Middle body of an air-operated diaphragm pump; 5,000 a year. It carries shaft and air valve and ducts 8 bar air. Datum: shaft axis at mid-length; x along it, y back, z up; mm.

- End covers at x ±54: sealed inside Ø137, six M8 on Ø122 (first 30° above y), up to 2 kN each; 14 mm air passages at y ±25.5, z 13. One cover serves both ends, so its passage at y −25.5 is spare and must end blind in this part.
- Bushes in each end: shaft 30 × 24 deep, a 28 × 4 seal behind in a groove 5 long; piston 31 × 25 at y 25.5, z 42.5; pilot pin 10 × 24 at y 0, z 34.5.
- Valve plate on a floor at z 24.2: M5 at (±13, −12), (0, 48.5); 4 mm pilot ports at x 0 (exhaust), ±8 (to the pistons' outer ends); exhaust port at y 25.5, a feed port each side.
- Top cover at z 60.5: M5 at x ±27, y −18, 0, 57.5.
- 6.4 mm pins, 52 long, leave through the top.
- 1/2 NPT inlet in front, 3/4 NPT exhaust, earthing screw; in front also a serial plate, 53 × 22, on two No. 2 drive screws at x ±20.5, z 13.

The passages cross in three directions, so this is a casting: A356, gravity die cast with cores from both ends, the top and the two pipe ports. The cores have draft, and the sealing faces carry 1.5 mm of stock for milling.

The end cores leave about 4.5 mm of wall round the bores and a curved cavity under the shaft, which collects spent air for the exhaust port. The centre pilot port drops into the shaft's 23.2 mm bore and vents round the shaft into the same cavity.

Each outer pilot port meets a 4 mm drilling from the end face. A slot 4 mm wide and 3 mm deep in that face leads on to the piston's outer end, and the end cover closes it. Slots 7 mm high beside the valve pocket let the 6.4 mm pins move sideways and lift out.

Each M8 hole has 16 mm of thread, twice the diameter, in a 22 mm boss. The earthing hole is blind, so no air escapes there.

The model, in FreeCAD:

```python
"""Centre housing."""

import math
import FreeCAD as App
import Part
from FreeCAD import Vector

DRAFT, CORE_DRAFT = 1.5, 1
CORE_LEAN = math.tan(math.radians(CORE_DRAFT))
GRAVITY_STOCK = 1.5
M5 = (5, 0.8, 4.2)
M8 = (8, 1.25, 6.8)
AIR_THREAD = (21.22, 1.814, 18.4)
EXHAUST_THREAD = (26.57, 1.814, 23.75)
TAPER = 1 / 16
PIPE_CHAMFER = 1.9
LID_TAP = 10.5
HUB_TAP = 16
AIR_TAP = 15
EXHAUST_TAP = 24
HOUSING_END = 54
HUB_BOLT_R = 61
HUB_BOSS_D = 22
SHAFT_D = 22
U_CUP_D = 28
U_CUP_GROOVE = 5
SHAFT_BORE = 23.2
HOUSING_R, HOUSING_WALL = 70, 4.5
PAD_Y, PAD_W, PAD_TOP, PAD_BOTTOM, AIR_INLET_Z, AIR_BOSS_R = 73, 58, 26.5, -19, 46, 15
PANEL_DEPTH = 1
SERIAL_W = 53
SERIAL_H = 22
SERIAL_Z = 13
RIVET_X = 20.5
EARTH_Z = -7.5
EARTH_TAP = 9.5
RIVET_L = 4.8
RIVET_HOLE = 2.2
EXHAUST_OFFSET, EXHAUST_FACE, EXHAUST_BOSS_D = 14.5, 78, 40
DECK_Z = 60.5
LID_X = 32.5
LID_FRONT = -24.5
LID_BACK = 63.5
LID_SCREWS = [(side * 27, y) for y in (-18, 0, 57.5) for side in (-1, 1)]
SHAFT_BUSH_D, PISTON_BUSH_D, PIN_BUSH_D, BUSH_L, PISTON_BUSH_L = 30, 31, 10, 24, 25
PASSAGE_Z, PASSAGE_D, SIGNAL_Z, SIGNAL_DEPTH = 13, 14, 19, 3
VALVE_Y, PISTON_Z, PIN_Z, SLIDE_Z = 25.5, 42.5, 34.5, 28
VALVE_PLATE_T = 3.8
FLOOR_Z = SLIDE_Z - VALVE_PLATE_T
PLATE_SCREWS = [(-13, -12), (13, -12), (0, 48.5)]
POCKET_X, PILOT_POCKET_X = 27.3, 21.5
POCKET = [(PILOT_POCKET_X, -19.5, 3), (PILOT_POCKET_X, 6.5, 2), (POCKET_X, 6.5, 2.5), (POCKET_X, 46, 3), (17, 58.5, 3)]
VALVE_PLATE = [(19.5, -18, 4), (19.5, 8, 4), (23, 13, 4), (23, 41, 5), (9, 55, 5)]
CUP_R = 16
CUP_BORE_R = 12.5
VALVE_SHIFT = 5.5
PILOT_PORT = 4
PILOT_PITCH = 8
PIN_D = 6.4
PIN_SLOT_X, PIN_SLOT_R, PIN_SLOT_H, PIN_SLOT_Y = 16.6, 10, 7, 10  # slots that let the pins pass into the main pocket and out through the top
UP = Vector(0, 0, 1)


# An outline is a list of (side, radius), anticlockwise. The radius rounds the corner
# at the side's end, and is negative where the outline turns right.

def line(a, b):
    """A straight side: a point and a direction."""
    a, b = Vector(*a[:2]), Vector(*b[:2])
    return a, (b - a).normalize()


def circle(u, v, radius):
    """A round side: a centre and a radius, negative if the face lies outside the circle."""
    return Vector(u, v), radius


def straight(side):
    return isinstance(side[1], Vector)


def outline(corners):
    """An outline through corners (u, v), or (u, v, radius) where they are rounded."""
    sides = [line(a, b) for a, b in zip(corners, corners[1:] + corners[:1])]
    joined = []
    for k, corner in enumerate(corners):
        turn = sides[k - 1][1].cross(sides[k][1]).z
        joined.append((sides[k - 1], math.copysign(1, turn) * sum(corner[2:])))
    return joined


def rounded(sides, radius):
    """An outline with the same radius at every corner."""
    return [(side, radius) for side in sides]


def both_sides(corners):
    return corners + [(-u, *rest) for u, *rest in corners[::-1]]


def inset(side, distance):
    """A side moved into the face."""
    origin, way = side
    if straight(side):
        return origin + UP.cross(way) * distance, way
    return origin, way - distance


def heading(side, point):
    """The direction of a side at a point, with the face on its left."""
    origin, way = side
    return way if straight(side) else (UP.cross(point - origin) * way).normalize()


def meeting(a, b, turn):
    """The point where side a turns into side b, to the left if turn is positive."""
    (p, s), (q, t) = a, b
    if straight(a) and straight(b):
        return p + s * ((q - p).cross(t).z / s.cross(t).z)
    if straight(a):
        foot, along, centre, radius = p, s, q, t
    elif straight(b):
        foot, along, centre, radius = q, t, p, s
    else:
        gap = q - p
        foot = p + gap * ((1 + (s * s - t * t) / gap.dot(gap)) / 2)
        along, centre, radius = UP.cross(gap).normalize(), p, s
    foot = foot + along * (centre - foot).dot(along)
    reach = along * math.sqrt(radius ** 2 - (foot - centre).Length ** 2)
    return max((foot + reach, foot - reach), key=lambda point: turn * heading(a, point).cross(heading(b, point)).z)


def traced(sides, distance=0):
    """The start, end and side of each edge of an outline that is moved inward."""
    joints = []
    for (a, radius), (b, _) in zip(sides, sides[1:] + sides[:1]):
        if radius:
            centre = meeting(inset(a, radius), inset(b, radius), radius)
            start, stop = [centre - UP.cross(heading(side, centre)) * (radius - distance) for side in (a, b)]
        else:
            centre = start = stop = meeting(inset(a, distance), inset(b, distance), 1)
        joints.append((centre, radius, start, stop))
    edges = []
    for k, (side, _) in enumerate(sides):
        centre, radius, start, stop = joints[k]
        edges.append((joints[k - 1][3], start, side))
        if radius:
            edges.append((start, stop, (centre, radius)))
    return edges


def sweep(start, stop, side):
    """The angle of an arc in degrees, positive if it runs anticlockwise."""
    centre, radius = side
    a, b, way = start - centre, stop - centre, math.copysign(1, radius)
    return way * math.degrees((math.atan2(a.cross(b).z, a.dot(b)) * way) % (2 * math.pi))


def filled(sides, distance=0):
    """The face within an outline that is moved inward."""
    edges = []
    for start, stop, side in traced(sides, distance):
        if straight(side):
            edges.append(Part.LineSegment(start, stop).toShape())
        else:
            half = App.Rotation(UP, sweep(start, stop, side) / 2)
            middle = side[0] + half.multVec(start - side[0])
            edges.append(Part.Arc(start, middle, stop).toShape())
    return Part.Face(Part.Wire(edges))


def circle_of(radius, count, start=0):
    angles = [math.radians(start + 360 * k / count) for k in range(count)]
    return [(radius * math.cos(a), radius * math.sin(a)) for a in angles]


def at(u, v, w=0):
    return App.Placement(Vector(u, v, w), App.Rotation())


def lifted(plane, distance):
    return plane * at(0, 0, distance)


def placed(solid, plane, points=((0, 0),)):
    """Copies of a solid at points of a plane."""
    copies = []
    for u, v in points:
        copy = solid.copy()
        copy.Placement = plane * at(u, v) * solid.Placement
        copies.append(copy)
    return Part.makeCompound(copies)


def prism(plane, face, length):
    return placed(face.extrude(Vector(0, 0, length)), plane)


def drafted(plane, sides, length, angle=DRAFT):
    """Extrudes an outline from a plane so that it narrows by the draft angle."""
    lean, rise = abs(length) * math.tan(math.radians(angle)), Vector(0, 0, length)
    faces = [filled(sides), filled(sides, lean).translated(rise)]
    for (start, stop, side), (a, b, _) in zip(traced(sides), traced(sides, lean)):
        a, b = a + rise, b + rise
        if straight(side):
            faces.append(Part.Face(Part.makePolygon([start, stop, b, a, start])))
        else:
            turn = sweep(start, stop, side)
            slope = Part.LineSegment(start, a).toShape()
            faces.append(slope.revolve(side[0], UP * math.copysign(1, turn), abs(turn)))
    skin = Part.makeCompound(faces)
    skin.sewShape()
    return placed(Part.Solid(skin.Shells[0]), plane)


def rounds(plane, points, d, length, angle=0):
    """Round bosses or holes, from a plane."""
    height, way = abs(length), Vector(0, 0, math.copysign(1, length))
    if angle:
        end_radius = d / 2 - height * math.tan(math.radians(angle))
        solid = Part.makeCone(d / 2, end_radius, height, Vector(0, 0, 0), way)
    else:
        solid = Part.makeCylinder(d / 2, height, Vector(0, 0, 0), way)
    return placed(solid, plane, points)


def tapped(plane, points, thread, depth):
    d, pitch, core = thread
    hole = Part.makeCylinder(d / 2, depth, Vector(0, 0, -depth))
    run_out = Part.makeCylinder(core / 2, 2 * pitch, Vector(0, 0, -depth - 2 * pitch))
    return placed(hole.fuse(run_out), plane, points)


def taper_tapped(plane, point, thread, depth):
    d, pitch, core = thread
    edge, mouth, end = d / 2 + PIPE_CHAMFER, (d - PIPE_CHAMFER * TAPER) / 2, (d - depth * TAPER) / 2
    chamfer = Part.makeCone(mouth, edge, PIPE_CHAMFER, Vector(0, 0, -PIPE_CHAMFER))
    hole = Part.makeCone(end, mouth, depth - PIPE_CHAMFER, Vector(0, 0, -depth))
    run_out = Part.makeCylinder(core / 2, 2 * pitch, Vector(0, 0, -depth - 2 * pitch))
    return placed(chamfer.fuse(hole).fuse(run_out), plane, [point])


def block(plane, u0, u1, v0, v1, length, angle=DRAFT):
    """A box with draft, from a plane."""
    return drafted(plane, outline([(u0, v0), (u1, v0), (u1, v1), (u0, v1)]), length, angle)


def mirrored(shape):
    """The same shape on the other side of the housing's middle."""
    return shape.mirror(Vector(0, 0, 0), Vector(1, 0, 0))


HUB_BOLTS = circle_of(HUB_BOLT_R, 6, 30)
PASSAGES = [(-VALVE_Y, PASSAGE_Z), (VALVE_Y, PASSAGE_Z)]
PILOT_PORTS = [(k * PILOT_PITCH, 0) for k in (-1, 0, 1)]
RIVETS = [(-RIVET_X, SERIAL_Z), (RIVET_X, SERIAL_Z)]
MIDDLE = App.Placement(Vector(0, 0, 0), App.Rotation(Vector(1, 1, 1), 120))  # u along y, v along z
END, DECK, FLOOR = lifted(MIDDLE, HOUSING_END), at(0, 0, DECK_Z), at(0, 0, FLOOR_Z)
PAD = App.Placement(Vector(0, -PAD_Y, 0), App.Rotation(Vector(1, 0, 0), 90))
PANEL = lifted(PAD, -PANEL_DEPTH)
EXHAUST = App.Placement(Vector(0, 0, 0), App.Rotation(Vector(1, 0, 0), 135)) * at(0, -EXHAUST_OFFSET, EXHAUST_FACE)


def valve_ports():
    """The lens-shaped exhaust port, and the curved port on one side of it."""
    bore = circle(VALVE_SHIFT, VALVE_Y, CUP_BORE_R)
    lens = rounded([circle(-VALVE_SHIFT, VALVE_Y, CUP_BORE_R), bore], 3)
    curved = rounded([bore, circle(-VALVE_SHIFT, VALVE_Y, -CUP_R)], 1.8)
    return lens, curved


def housing_body():
    """The outside of the casting."""
    body = rounds(lifted(MIDDLE, -HOUSING_END - GRAVITY_STOCK), [(0, 0)], 2 * HOUSING_R, 2 * (HOUSING_END + GRAVITY_STOCK))
    box = [(LID_X + 1, 20), (LID_X, LID_BACK, 5)]
    body = body.fuse(prism(FLOOR, filled(outline(both_sides(box))), DECK_Z + GRAVITY_STOCK - FLOOR_Z))

    depth = PAD_Y + LID_FRONT - 5
    grow = depth * CORE_LEAN
    pad = outline(both_sides([
        (PAD_W / 2 + grow, PAD_BOTTOM - grow, 5),
        (PAD_W / 2 + grow, PAD_TOP + grow, 5),
        (19 / 2, PAD_TOP + grow, 2),
        (19 / 2, AIR_INLET_Z, -2),
    ]))
    pad[4] = (circle(0, AIR_INLET_Z, AIR_BOSS_R + grow), -2)  # the air boss, on top of the neck
    body = body.fuse(drafted(lifted(PAD, -depth), pad, depth, CORE_DRAFT))

    for z, height in ((SERIAL_Z, SERIAL_H + 1), (EARTH_Z - 1, 17)):
        panel = [((SERIAL_W + 1) / 2, z - height / 2, 2.5), ((SERIAL_W + 1) / 2, z + height / 2, 2.5)]
        body = body.cut(drafted(PAD, outline(both_sides(panel)), -PANEL_DEPTH, 10))
    lug = [(-10, EARTH_Z - 9, 0.8), (0, EARTH_Z - 9, 0.8), (-10, EARTH_Z + 1, 0.8)]  # keeps the earth wire under its screw
    body = body.fuse(drafted(PANEL, outline(lug), 9))
    # earth mark
    for width, height, z in ((1.2, 5, 2.5), (8, 1.2, 0), (5.5, 1.2, -2.6), (3, 1.2, -5.2)):
        body = body.fuse(block(PANEL, 19 - width / 2, 19 + width / 2, EARTH_Z + z - height / 2, EARTH_Z + z + height / 2, 0.6, 10))
    return body.fuse(rounds(lifted(EXHAUST, -25), [(0, 0)], EXHAUST_BOSS_D + 1, 25, DRAFT))


def housing_end_core():
    """What is cored from each end: the curved exhaust cavity, the air passages and the bores' leads."""
    face, reach = lifted(END, GRAVITY_STOCK), HOUSING_END + GRAVITY_STOCK
    piston, pin = (VALVE_Y, PISTON_Z), (0, PIN_Z)
    outside = circle(0, 0, HOUSING_R - HOUSING_WALL)
    bosses = [circle(u, v, -HUB_BOSS_D / 2) for u, v in HUB_BOLTS]
    passages = [circle(u, v, -PASSAGE_D / 2 - HOUSING_WALL) for u, v in PASSAGES]
    sides = [side for boss in bosses[1:] for side in (boss, outside)]
    sides += [
        bosses[0],
        line(HUB_BOLTS[0], PASSAGES[1]),
        passages[1],
        circle(0, 0, -SHAFT_BUSH_D / 2 - HOUSING_WALL),
        passages[0],
        line(PASSAGES[0], pin),
        circle(*pin, -PIN_BUSH_D / 2 - HOUSING_WALL),
        line(pin, (0, 70)),
    ]
    cavity = rounded(sides, 2.5)
    return (
        drafted(face, cavity, -reach, CORE_DRAFT)
        .cut(block(MIDDLE, LID_FRONT, 1, FLOOR_Z - 5, HOUSING_R, PILOT_POCKET_X + 6.5))
        .cut(block(MIDDLE, -HOUSING_R, EARTH_TAP + 5.5 - PAD_Y + PANEL_DEPTH, EARTH_Z - 5.5, EARTH_Z + 5.5, 5.5))  # keeps the earthing screw's hole blind
        .cut(block(MIDDLE, LID_FRONT - 7, 1, DECK_Z - 5, HOUSING_R, LID_X + 5))  # backs the cover's seat
        .cut(block(MIDDLE, LID_FRONT, 1, DECK_Z - 15, HOUSING_R, LID_X + 5))  # takes its front screws
        .cut(block(MIDDLE, 5, HOUSING_R, FLOOR_Z - 5, HOUSING_R, LID_X))
        .cut(block(MIDDLE, 5, VALVE_Y + 16, 7, FLOOR_Z, CUP_R + 6))
        .cut(block(MIDDLE, VALVE_Y, PLATE_SCREWS[2][1] + 6, 8, FLOOR_Z, 6))
        .cut(rounds(PAD, [(0, AIR_INLET_Z)], 27, -PAD_Y - LID_FRONT - 1))
        .fuse(rounds(face, [(0, 0)], SHAFT_D + 4, -BUSH_L - U_CUP_GROOVE, CORE_DRAFT))
        .fuse(rounds(face, [(0, 0)], SHAFT_D, -reach, CORE_DRAFT))
        .fuse(rounds(face, [piston], U_CUP_D - 1, POCKET_X - 2 - reach, CORE_DRAFT))
        .fuse(rounds(face, PASSAGES[1:], PASSAGE_D + 0.5, CUP_BORE_R - reach, CORE_DRAFT))
        .fuse(rounds(face, PASSAGES[:1], PASSAGE_D + 0.5, 2.5 - reach, CORE_DRAFT))
    )


def housing_top_core():
    """The seat of the valve cover, the valve pocket and its ports."""
    lens, curved = valve_ports()
    seat = [(LID_X, LID_FRONT - 0.5, 3), (LID_X, HOUSING_R)]
    port = drafted(lifted(FLOOR, GRAVITY_STOCK), curved, PASSAGE_Z - 2 - FLOOR_Z)
    return (
        drafted(lifted(DECK, GRAVITY_STOCK + 15), outline(both_sides(seat)), -15, CORE_DRAFT)
        .fuse(drafted(lifted(DECK, GRAVITY_STOCK), outline(both_sides(POCKET)), FLOOR_Z - DECK_Z, CORE_DRAFT))
        .fuse(drafted(lifted(FLOOR, GRAVITY_STOCK), lens, -FLOOR_Z - 12, CORE_DRAFT))
        .fuse(port)
        .fuse(mirrored(port))
    )


def housing_port_cores():
    inlet = rounds(PAD, [(0, AIR_INLET_Z)], AIR_THREAD[2] - 2, -PAD_Y - LID_FRONT - 8, CORE_DRAFT)
    exhaust = rounds(EXHAUST, [(0, 0)], EXHAUST_THREAD[2] - 2, -EXHAUST_TAP, CORE_DRAFT)
    return inlet, exhaust


def lid_recess():
    return filled(outline(both_sides([(LID_X + 1, LID_FRONT - 2, 3.5), (LID_X + 1, HOUSING_R + 5, 3.5)])))


def plate_seat():
    return filled(outline(both_sides(VALVE_PLATE)), -0.5)


def make_housing():
    # leads the pilot's signal to the piston's outer end
    signal_y, signal_z = VALVE_Y, PISTON_Z - SIGNAL_Z
    signal = placed(
        Part.makeBox(math.hypot(signal_y, signal_z), PILOT_PORT, SIGNAL_DEPTH, Vector(0, -PILOT_PORT / 2, -SIGNAL_DEPTH)),
        END * App.Placement(Vector(0, SIGNAL_Z, 0), App.Rotation(UP, math.degrees(math.atan2(signal_z, signal_y)))),
    )
    r, y = PIN_SLOT_R, PIN_SLOT_Y
    slot = [
        Part.LineSegment(Vector(r, 0), Vector(r, y)),
        Part.Arc(Vector(r, y), Vector(0, y + r), Vector(-r, y)),
        Part.LineSegment(Vector(-r, y), Vector(-r, 0)),
        Part.Arc(Vector(-r, 0), Vector(0, -r), Vector(r, 0)),
    ]
    slot = Part.Face(Part.Wire([edge.toShape() for edge in slot]))
    pin_slot = prism(at(PIN_SLOT_X, 0, PIN_Z - PIN_SLOT_H / 2), slot, PIN_SLOT_H)
    end_cuts = (
        rounds(END, [(0, 0)], 2 * HOUSING_R + 2, 2 * GRAVITY_STOCK)
        .fuse(rounds(END, [(0, 0)], SHAFT_BUSH_D, -BUSH_L))
        .fuse(rounds(END, [(0, 0)], U_CUP_D, -BUSH_L - U_CUP_GROOVE))
        .fuse(rounds(END, [(VALVE_Y, PISTON_Z)], PISTON_BUSH_D, -PISTON_BUSH_L))
        .fuse(rounds(END, [(VALVE_Y, PISTON_Z)], U_CUP_D + 0.5, POCKET_X - 1 - HOUSING_END))
        .fuse(rounds(END, [(0, PIN_Z)], PIN_BUSH_D, -BUSH_L))
        .fuse(rounds(END, [(0, PIN_Z)], PIN_D + 0.6, PILOT_POCKET_X - 1 - HOUSING_END))
        .fuse(rounds(END, [(0, SIGNAL_Z)], PILOT_PORT, PILOT_PITCH - HOUSING_END))
        .fuse(signal)
        .fuse(pin_slot)
    )

    housing = housing_body()
    end_core = housing_end_core()
    for core in (end_core, mirrored(end_core), housing_top_core(), *housing_port_cores()):
        housing = housing.cut(core)
    hub_holes = tapped(END, HUB_BOLTS, M8, HUB_TAP)
    return (
        housing
        .cut(end_cuts)
        .cut(mirrored(end_cuts))
        .cut(rounds(END, [(0, 0)], SHAFT_BORE, -2 * HOUSING_END))  # backs the U-cup, and passes the pilot's exhaust round the shaft
        .cut(hub_holes)
        .cut(mirrored(hub_holes))
        .cut(prism(DECK, lid_recess(), 15))
        .cut(prism(FLOOR, plate_seat(), GRAVITY_STOCK + 1))
        .cut(tapped(DECK, LID_SCREWS, M5, LID_TAP))
        .cut(tapped(FLOOR, PLATE_SCREWS, M5, LID_TAP))
        .cut(rounds(FLOOR, PILOT_PORTS[::2], PILOT_PORT, SIGNAL_Z - 2.5 - FLOOR_Z))
        .cut(rounds(FLOOR, PILOT_PORTS[1:2], PILOT_PORT, -FLOOR_Z - 21))
        .cut(taper_tapped(PAD, (0, AIR_INLET_Z), AIR_THREAD, AIR_TAP))
        .cut(tapped(PANEL, [(0, EARTH_Z)], M5, EARTH_TAP))
        .cut(rounds(PANEL, RIVETS, RIVET_HOLE, -RIVET_L - 0.7))
        .cut(taper_tapped(EXHAUST, (0, 0), EXHAUST_THREAD, EXHAUST_TAP))
        .removeSplitter()
    )


result = make_housing()
Part.show(result)
```
